Two of these walls, so 40,000 a year, close the ends of a wooden automaton's base and keep its long walls apart. The long walls' inner faces are 65 mm apart; each wall is 2.5 mm thick and has an upright slot 9.9 mm high and 2.5 wide, centred 15 mm above the floor. The deck, also 2.5 mm thick, has its underside 30 mm above the floor and a slot of 9.9 x 2.5 mm over the end wall's middle. The model weighs about 135 g and may stand on an uneven table.

Three slots decide most of this piece. The body is 65 mm wide, so its shoulders set the distance between the long walls, and 30 mm high to carry the deck. A 10 mm tab on each side reaches 2.5 mm through the long wall, and a third reaches through the deck; all end flush. Each is 0.1 mm wider than its slot is long and has its corners broken by 0.3 mm to start easily.

Laser-cut 2.5 mm plywood suits it: the outline is flat, and the grip depends only on the cut width.

An arch 52 mm wide at the floor and 10 mm high leaves two feet of 6.5 mm, close to the corners of the base. The side tabs start at the height where the arch ends, so the arch doesn't weaken them.

The model, in CadQuery:

```python
"""End wall, drawn lying flat: y is the height above the floor."""

import cadquery as cq

PLY = 2.5
LEAD_IN = 0.3  # on the tabs' corners
TAB = 10
WALL_H = 30
LONG_WALL_Y = 33.75
ARCH_H = 10
ARCH_RUN = 8.5
END_ARCH = 52


def tongue(length, width):
    """A strip along x whose ends are tabs, with their corners broken to find the slot."""
    return cq.Workplane("XY").rect(length, width).extrude(PLY).edges("|Z").chamfer(LEAD_IN)


def arch(width):
    """Cuts the arch between a wall's feet."""
    foot = width / 2
    top = foot - ARCH_RUN
    return (
        cq.Workplane("XY")
        .polyline([(-foot, 0), (foot, 0), (top, ARCH_H), (-top, ARCH_H)])
        .close()
        .extrude(PLY)
    )


wall = (
    cq.Workplane("XY")
    .rect(2 * LONG_WALL_Y - PLY, WALL_H, centered=(True, False))
    .extrude(PLY)
    .union(tongue(TAB, 2 * PLY).translate((0, WALL_H, 0)))
    .union(tongue(2 * LONG_WALL_Y + PLY, TAB).translate((0, WALL_H / 2, 0)))
    .cut(arch(END_ARCH))
)

result = wall
```
